Travel switches stop a crane fork's drive when its rail goes too far. This part, under the rail, works the switch; a fork has one for each direction, 240 a year in all.

Take the rail's flat underside as datum. The switch has a roller, 9 mm in diameter and 4 mm wide, on a sprung plunger. Its free top stands 4.5 mm below the datum, centred 4.5 mm in from the rail's edge. The usable strip is 12.5 mm wide, between that edge and a groove.

The switch must not trip within the working stroke of 500 mm. The roller must be pressed down 2.5 mm by 510 mm and stay down to 532 mm, where the end buffer is spent. The rail passes at up to 500 mm/s. The store is damp.

Pressing the roller 2.5 mm from a free height of 4.5 mm puts the cam's crest 7 mm below the rail.

The crest is 28 mm long, of which about 25 mm stays flat after rounding. Set to begin at 508.5 mm of travel, the flat lasts to 533.5 mm, so the switch can't close again while the buffer gives. Ramps 10 mm long and 4 mm high lead to it at about 22°. Their corners are rounded to 8 mm, which eases the roller on to the crest. It still takes a knock at the start: at about 500 mm of travel it meets the straight of the ramp, and at 500 mm/s the plunger is driven down at 200 mm/s at once. The switch must be rated for that.

Beyond the ramps, a 3 mm thick foot carries one countersunk M3 screw at each end, 64 mm apart. The foot and its heads stay 1.5 mm clear of the free roller. At 9 mm wide, the cam fits the strip and covers the roller.

It's milled from 304. Because it is symmetrical, the same piece serves both directions.

CAD program (CadQuery, mm):

```python
"""Switch cam, drawn upside down: the face on the rail's underside lies at z = 0, and the crest points to +z."""

import cadquery as cq

CLEAR = {3: 3.4, 4: 4.5, 5: 5.5, 6: 6.6, 8: 9}
COUNTERSINK = 2.24  # times the thread


def pair(middle, spacing):
    return [middle - spacing / 2, middle + spacing / 2]


CAM_L, CAM_W, CAM_H, CAM_FOOT, CAM_FLAT, CAM_RAMP, CAM_SCREWS = 78, 9, 7, 3, 28, 10, 64

foot = CAM_FLAT / 2 + CAM_RAMP

cam = (
    cq.Workplane("XZ")
    .polyline([
        (-CAM_L / 2, 0),
        (CAM_L / 2, 0),
        (CAM_L / 2, CAM_FOOT),
        (foot, CAM_FOOT),
        (CAM_FLAT / 2, CAM_H),
        (-CAM_FLAT / 2, CAM_H),
        (-foot, CAM_FOOT),
        (-CAM_L / 2, CAM_FOOT),
    ])
    .close()
    .extrude(CAM_W / 2, both=True)
    .edges("|Y")
    .filter(lambda e: abs(e.Center().x) < foot + 1)
    .fillet(8)
)

cam = (
    cam.copyWorkplane(cq.Workplane("XY", origin=(0, 0, CAM_FOOT)))
    .pushPoints([(x, 0) for x in pair(0, CAM_SCREWS)])
    .cskHole(CLEAR[3], COUNTERSINK * 3, 90)
)

result = cam
```
